This is the back half of a rope descender's frame, and it stays on the user's carabiner. Datum: lower bolt axis on the plate's inner face; x right, y up, z forward.

It holds M8 bolts at (0, 0) and (-8.5, 54.3), a guide pin's 8 mm tail at (-21.8, 85.1) and a 6 mm dowel at (5, 43). A carabiner of 10 to 12 mm stock pulls at y = -97. The rope runs at z = 11. The front plate's back face is at z = 12.4 beside the carabiner and slopes 5.5° backward below it.

A 6 mm pin on the cam, at radius 19.5 and reaching 2.8 mm below the inner face, must stop at 162° and 198° with 2.05 kN. A 1.3 mm spring leg must drop in blind at radius 10.8; it waits at about 128°, and the plate must move it to 136°. Working load is 1.5 kN; the frame is pulled to 12 kN. Wet, muddy use; 20,000 a year.

The carabiner pulls well in front of the bolts' plate, so a flat plate would leave it far from the rope. I joggle the lower end 11° over 45 mm, which brings the sheet's middle to z = 7.25 where the carabiner pulls and still clears the front plate.

The material is 7075-T6, 3 mm thick, anodised against the wet. At this volume a progressive die pierces, bends and parts it. The spring's hole is drilled and countersunk afterwards, as a punch slimmer than this hard sheet is thick would soon break. The hard temper needs inside bends of R 18, six times the thickness.

The eye is 16 x 30 mm. It leaves 18.4 mm of metal across its sides, or 55 mm². All of the 12 kN on this plate gives 218 MPa direct, against a yield of 503; the joggle's bending is far greater. The pull runs 8.75 mm in front of the upper part's middle, which makes 105 N·m on a section of 34 x 3 mm, or about 2,060 MPa if the plate kept its shape. It won't: at 12 kN it yields and pulls straighter, and a pull test must show that it holds. At 1.5 kN the same sum gives 257 MPa in bending and 15 direct, within the yield.

A bay in the left edge stops the cam pin at both ends of its 36°. Its floor is about 16 mm from the pivot, clear of the pin. The spring's hole is 2.5 mm, countersunk to 6 on the inner face to catch the leg. The waiting leg's far edge is 2.8 mm from the hole's centre: a countersink of 4.5 mm would reach only 2.25, and the leg could land on the flat face. This one reaches 3, and leaves 1.25 mm of straight hole for the leg to bear on.

CAD program (FreeCAD, mm):

```python
"""Rear plate."""

from math import atan2, cos, degrees, hypot, radians, sin, tan
import FreeCAD as App
import Part
from FreeCAD import Vector

SHEET = 3
UPPER_BOLT = (-8.5, 54.3)
TOP_PIN = (-21.8, 85.1)
BOLT_HOLE = 8.2
BEND_R = 6 * SHEET  # inside, as 7075-T6 needs
TAIL_D = 8
DOWEL_D = 6
REAR_HEAD = [(10.6, 98, 32.5), (-27.5, 98, 8), (-32.5, 85, 9), (-17.5, 66, 30)]  # top edge, and left edge down to the bay
REAR_FOOT = [(-16, -38, 60), (-15, -115, 16), (19.9, -115, 18), (17.9, -40, 200)]
BAY_FLOOR, BAY_MOUTH = 16, 24  # radii of the bay in the left edge, whose ends stop the cam
JOGGLE_Y, JOGGLE_L, JOGGLE_ANGLE = -40, 45, 11  # brings the eye toward the rope's plane
EYE, EYE_W, EYE_L = (1.2, -81.7), 16, 30  # takes EN 362 carabiners of 10 to 12 mm stock
KEY, KEY_HOLE = (5, 43), 6.1  # for the dowel that keys the sheave
LEG_HOLE, LEG_SINK = 2.5, 6  # for the cam spring's leg; the countersink reaches past where it waits and leads it in
TRAVEL = 36  # degrees that the cam turns from stop to stop; rope of 13 to 9 mm halts it at about 22 to 30
STOP_ANGLE = 180 + TRAVEL / 2
CAM_WIRE = 1.3
CAM_COIL_R = 10.5
CAM_WRAP = 1444
CAM_LEG_R = 2.4
CAM_LEG_ANGLE = 106


def polar(r, angle, about=(0, 0)):
    return about[0] + r * cos(radians(angle)), about[1] + r * sin(radians(angle))


def bearing(point, about=(0, 0)):
    return degrees(atan2(point[1] - about[1], point[0] - about[0]))


def rounded(corners):
    """A face within a closed outline from its corners, as (x, y, radius)."""
    points = [Vector(x, y, 0) for x, y, _ in corners]
    bends = []
    for i, (point, corner) in enumerate(zip(points, corners)):
        r = corner[2]
        back = (points[i - 1] - point).normalize()
        ahead = (points[(i + 1) % len(points)] - point).normalize()
        half = back.getAngle(ahead) / 2
        start = point + back * (r / tan(half))
        middle = point + (back + ahead).normalize() * (r / sin(half) - r)
        end = point + ahead * (r / tan(half))
        bends.append((r, start, middle, end))
    edges = []
    for i, (r, start, middle, end) in enumerate(bends):
        if r:
            edges.append(Part.Arc(start, middle, end).toShape())
        next_start = bends[(i + 1) % len(bends)][1]
        edges.append(Part.LineSegment(end, next_start).toShape())
    return Part.Face(Part.Wire(edges))


def formed(line):
    """A wide sheet that is bent along x; line: its middle, as (y, z)."""
    shift = SHEET / 2 * tan(radians(JOGGLE_ANGLE / 2))
    inside, outside = BEND_R, BEND_R + SHEET
    upper = [(y + shift, z + SHEET / 2, r) for (y, z), r in zip(line, (0, inside, outside, 0))]
    lower = [(y - shift, z - SHEET / 2, r) for (y, z), r in zip(line, (0, outside, inside, 0))]
    profile = rounded(upper + lower[::-1])
    # turns x, y into y, z
    profile.Placement = App.Placement(Vector(-60, 0, 0), App.Rotation(Vector(1, 1, 1), 120))
    return profile.extrude(Vector(120, 0, 0))


def bay_end(angle, side):
    """Floor and mouth corners of the bay's end, which the stop pin meets at that angle."""
    beside = polar(DOWEL_D / 2, angle + side * 90)
    return [(*polar(BAY_FLOOR, angle, beside), DOWEL_D / 2), (*polar(BAY_MOUTH, angle, beside), 2)]


def through(face):
    return face.translated(Vector(0, 0, -20)).extrude(Vector(0, 0, 40))


def hole(point, diameter):
    return Part.makeCylinder(diameter / 2, 40, Vector(*point, -20))


BAY = [*bay_end(STOP_ANGLE - TRAVEL, -1)[::-1], (-BAY_FLOOR / cos(radians(TRAVEL / 2)), 0, BAY_FLOOR - 1), *bay_end(STOP_ANGLE, 1)]
REAR_OUTLINE = REAR_HEAD + BAY + REAR_FOOT
JOGGLE_Z = JOGGLE_L * tan(radians(JOGGLE_ANGLE)) - SHEET / 2
REAR_LINE = [(120, -SHEET / 2), (JOGGLE_Y, -SHEET / 2), (JOGGLE_Y - JOGGLE_L, JOGGLE_Z), (-140, JOGGLE_Z)]
LEG_R, LEG_LEAD = hypot(CAM_COIL_R, CAM_LEG_R), bearing((CAM_COIL_R, CAM_LEG_R))
LEG_PLAY = degrees((LEG_HOLE - CAM_WIRE) / 2 / LEG_R)
COIL_START = (CAM_LEG_ANGLE + LEG_LEAD + CAM_WRAP) % 360
REAR_LEG_HOLE = polar(LEG_R, COIL_START + LEG_LEAD + LEG_PLAY)

holes = [hole((0, 0), BOLT_HOLE), hole(UPPER_BOLT, BOLT_HOLE)]
top_pin = hole(TOP_PIN, TAIL_D)
key = hole(KEY, KEY_HOLE)

eye_top = EYE[1] + (EYE_L - EYE_W) / 2
eye_bottom = EYE[1] - (EYE_L - EYE_W) / 2
slot_top = eye_top - 2
left, right = EYE[0] - EYE_W / 2, EYE[0] + EYE_W / 2
eye = through(Part.Face(Part.Wire([
    Part.LineSegment(Vector(right, eye_bottom, 0), Vector(right, slot_top, 0)).toShape(),
    Part.Arc(Vector(right, slot_top, 0), Vector(EYE[0], slot_top + EYE_W / 2, 0), Vector(left, slot_top, 0)).toShape(),
    Part.LineSegment(Vector(left, slot_top, 0), Vector(left, eye_bottom, 0)).toShape(),
    Part.Arc(Vector(left, eye_bottom, 0), Vector(EYE[0], eye_bottom - EYE_W / 2, 0), Vector(right, eye_bottom, 0)).toShape(),
])))
# the eye's upper end is square to the joggle
eye_end = Part.makeCylinder(EYE_W / 2, 4 * SHEET, Vector(0, 0, -2 * SHEET))
eye_end.rotate(Vector(0, 0, 0), Vector(0, 0, 1), -90)  # keeps the seam within the slot
eye_end.rotate(Vector(0, 0, 0), Vector(1, 0, 0), -JOGGLE_ANGLE)
eye_end.translate(Vector(EYE[0], eye_top, (JOGGLE_Y - eye_top) * tan(radians(JOGGLE_ANGLE)) - SHEET / 2))

leg_hole = hole(REAR_LEG_HOLE, LEG_HOLE)
leg_sink = Part.makeCone(LEG_SINK / 2, 0, LEG_SINK / 2, Vector(*REAR_LEG_HOLE, 0), Vector(0, 0, -1))

plate = formed(REAR_LINE).common(through(rounded(REAR_OUTLINE)))
for tool in [*holes, top_pin, key, eye, eye_end, leg_hole, leg_sink]:
    plate = plate.cut(tool)

result = plate
Part.show(result)
```
